Please design the clockwise propeller (seen from above) for a small ducted quadcopter. Two go on each craft, so 100,000 a year.

Datum is the flat top of the motor's cap, on the shaft axis. The shaft is 1.5 mm in diameter and stands 4.9 mm above it. The cap's flat is 4.3 mm across and falls away outside that. The duct around it has a radius of 23.6 mm at datum level, widening to 25 mm at its lip, 5.7 mm up. Nothing may stand above the lip, and the tips need at least 1 mm of air.

It should give 0.4 N at 31,000 rpm for 2.6 mN·m, and hover at about 17,000. The thrust pulls it up the shaft, so it has to hold, yet pilots must be able to change it. It will hit furniture. Our presses fill only free-flowing plastics below 1 mm, and nothing below 0.4 mm.

Thin blades decide the material. The trailing edge is about 0.45 mm at its thinnest, close to the 0.4 mm that is the least that fills, so it is injection moulded in nylon, which also takes knocks. It is drawn 0.5 mm upright because the blade slopes there: 0.4 mm upright would be as thin as 0.36 mm square to its underside, and wouldn't fill.

The diameter is 45 mm, leaving about 1.2 mm at the tips. Three cambered blades, up to 8.8 mm in chord, flatten from 32° at 5 mm radius to 13° at the tip. Thickness falls from 1.0 to 0.65 mm over the same length. At 31,000 rpm a blade of 0.12 g, centred near 12 mm, pulls 0.00012 x 0.012 x 3,246² ≈ 15 N, about 3 MPa at its root. The thrust itself is still to be tested.

The hub is 4.7 mm across and 5.1 mm high, so it ends below the lip. Its bore is 1.56 mm, loose on the shaft, with three small ribs that are 0.09 mm tight. They crush and grip against the thrust, and spare the thin hub the hoop stress of a full press fit. A bevel leads the shaft in.

CAD program (CadQuery, mm):

```python
"""Propeller CW."""

import math
import cadquery as cq

PROP_D = 45
BLADES = 3
HUB_D = 4.7
HUB_H = 5.1
SHAFT_D, PROP_BORE = 1.5, 1.56
RIB_D, PROP_GRIP = 0.4, 0.09  # three ribs in the bore crush on the shaft: 0.04 tight at the least, and the hub is spared the hoop stress of a full fit
BLADE = [(1.3, -1.3, 4.2, 1.2, 0.8, 1.2), (5, -4.1, 4.4, 1.6, 0.8, 1), (8, -5.6, 4.2, 1.7, 0.9, 0.8), (11, -6.2, 4, 2, 0.9, 0.75),
         (14, -5.8, 3.6, 2.6, 1, 0.7), (17, -4.4, 3.2, 3.3, 1.1, 0.7), (20, -2.4, 2.8, 4.1, 1.2, 0.65), (22.8, 0.1, 2.4, 4.9, 1.3, 0.65)]
CAMBER, THICKEST_AT = 0.05, 0.3  # as parts of the chord
TRAILING_EDGE = 0.5  # measured upright; square to the sloping blade it is about 0.45 at the thinnest, and 0.4 is the least that fills


def mean_line(row, along):
    """The point (y, z) of a blade section's mean line at this part of its chord."""
    _, y0, z0, y1, z1, _ = row
    return y0 + (y1 - y0) * along, z0 + (z1 - z0) * along + 4 * CAMBER * (y1 - y0) * along * (1 - along)


def aerofoil(row):
    """Points round a blade section, from the trailing edge over the back and the round nose to the trailing edge again."""
    _, y0, z0, y1, z1, thick = row
    upright = thick * math.hypot(y1 - y0, z1 - z0) / (y1 - y0)
    for k in range(-10, 11):
        along = (k / 10) ** 2
        off = (along - THICKEST_AT) / (THICKEST_AT if along < THICKEST_AT else 1 - THICKEST_AT)
        depth = upright * math.sqrt(1 - off ** 2) if off < 0 else upright - (upright - TRAILING_EDGE) * off ** 4
        y, z = mean_line(row, along)
        yield y, z - math.copysign(depth / 2, k)


def make_propeller_cw():
    sections = [
        cq.Workplane("YZ", origin=(row[0], 0, 0))
        .spline(list(aerofoil(row)), parameters=list(range(21)))
        .close()
        .val()
        for row in BLADE
    ]
    blade = (
        cq.Workplane(obj=cq.Solid.makeLoft(sections))
        .intersect(cq.Workplane().cylinder(4 * HUB_H, PROP_D / 2))
        .cut(cq.Workplane().cylinder(4 * HUB_H, HUB_D / 2 - 0.3))
    )

    propeller = cq.Workplane().circle(HUB_D / 2).extrude(HUB_H).faces(">Z").edges().fillet(0.3)
    for i in range(BLADES):
        propeller = propeller.union(blade.rotate((0, 0, 0), (0, 0, 1), i * 360 / BLADES))

    # for the 1.5 mm motor shaft
    ribs = (
        cq.Workplane()
        .polarArray((SHAFT_D - PROP_GRIP + RIB_D) / 2, 0, 360, BLADES)
        .circle(RIB_D / 2)
        .extrude(HUB_H)
    )
    bore = cq.Workplane().circle(PROP_BORE / 2).extrude(HUB_H).cut(ribs)
    lead_in = cq.Workplane(obj=cq.Solid.makeCone(PROP_BORE / 2 + 0.3, PROP_BORE / 2 - 0.1, 0.4))
    return propeller.cut(bore).cut(lead_in)


result = make_propeller_cw()
```
